- Centre of a sunburst in the middle panel of a gold fireplace screen; it ties the inner ends of the rays together.
- 32 straight steel wires, 3 mm in diameter, run in from the frame. Their inner ends lie at 11.25 degree steps round the centre and 36 mm from it, give or take 2 mm, because the welded frame varies.
- All the wires touch its rear face, and each is to be joined to it.
- Room in front: the frame's face is 2.5 mm ahead of the wires' front, and nothing may stand proud of it.
- Room around: ornaments on the wires begin 48 mm from the centre.
- It is carried by the wires alone and sees up to 150 °C.
- One a screen, 3,000 a year.

A plain flat disc is enough, since the wires carry it and it only has to tie them.

At 80 mm across it laps each wire by 4 mm. With the frame's 2 mm scatter that becomes 2 to 6 mm, so there is always metal to weld to. Its edge stays 8 mm clear of the nearest ornament. At the wire ends there is about 4 mm between neighbours, where a tack can be placed.

The sheet is 1 mm DC01, which leaves 1.5 mm to the frame's face. At 3,000 a year the disc is laser-cut, with no die to pay for, and tumbled to take off the burr before painting.

CAD program (CadQuery, mm):

```python
"""Hub."""

import cadquery as cq

HUB_D = 80
HUB_T = 1

hub = cq.Workplane("XY").circle(HUB_D / 2).extrude(HUB_T)

result = hub
```
